A sprung sanding head slides on two 10 mm rods, and one piece must tie rods, motor and dust shroud together. From the motor's axis, the rods end at ±73 on one line, each with an M5 thread. The motor has a 40 mm pilot and four M5 threads on a 62 circle, at 45° to that line. The shroud lies on the other face and has four holes for M4 screws at (±48, ±12). A dust duct, 38 across, passes at (42, −60). The springs push with up to 18 N at each rod, and the motor's torque peaks at 5 N m. Four heads a machine make 80 a year.

The forces are small. Torque gives 5 / 0.146 = 34 N across each rod, and each spring bends the piece with 18 N × 51 mm, under 1 N m. So thread depth sets the thickness: 6 mm gives the shroud's M4 screws nearly one and a half diameters in aluminium, with no nuts behind.

It is laser-cut from 6061 sheet as a flat diamond, 168 long and 66 wide at the motor. The taper towards the rods saves moving mass and keeps the edge about 12 clear of the dust duct.

A 40.3 hole takes the motor's pilot. The screw holes are drilled in a jig rather than cut by the laser, because at 3.3 and 5.5 they are narrower than the sheet is thick, and a laser leaves such holes rough and tapered. The spacing of the rods decides whether the head slides freely or binds, but these holes don't set it: they leave the M5 screws 0.25 of play each way. So the rods' screws are tightened only once both rods stand in their bushes and the head slides freely. The plate is anodised with its threads masked.

The part in CadQuery (millimetres):

```python
"""Yoke. The motor's axis is z, and the rods run parallel to it at x = ±73. z counts from the face of the robot's tool flange toward the wall, so the plate's motor side is at z = 212 and its shroud side at 218."""

import cadquery as cq

CLEAR = {3: 3.4, 4: 4.5, 5: 5.5, 6: 6.6, 8: 9, 10: 11, 12: 13.5, 16: 17.5}
YOKE_X = 212
YOKE = 6
ROD_Y = 73

MOTOR_PILOT = 40


def make_yoke():
    corners = [
        (ROD_Y + 11, -10),
        (ROD_Y + 11, 10),
        (26, 33),
        (-26, 33),
        (-ROD_Y - 11, 10),
        (-ROD_Y - 11, -10),
        (-26, -33),
        (26, -33),
    ]
    plate = (
        cq.Workplane("XY", origin=(0, 0, YOKE_X))
        .polyline(corners)
        .close()
        .extrude(YOKE)
        .edges("|Z and (<X or >X)")
        .fillet(8)
        .edges("|Z and (<Y or >Y)")
        .fillet(20)
    )
    return (
        plate.faces(">Z")
        .workplane(origin=(0, 0, 0))
        .hole(MOTOR_PILOT + 0.3)
        # motor screws
        .polarArray(62 / 2, 45, 360, 4)
        .hole(CLEAR[5])
        # rod screws
        .pushPoints([(ROD_Y, 0), (-ROD_Y, 0)])
        .hole(CLEAR[5])
        # M4 threads for the shroud, at their major diameter
        .rarray(96, 24, 2, 2)
        .hole(4)
    )


result = make_yoke()
```
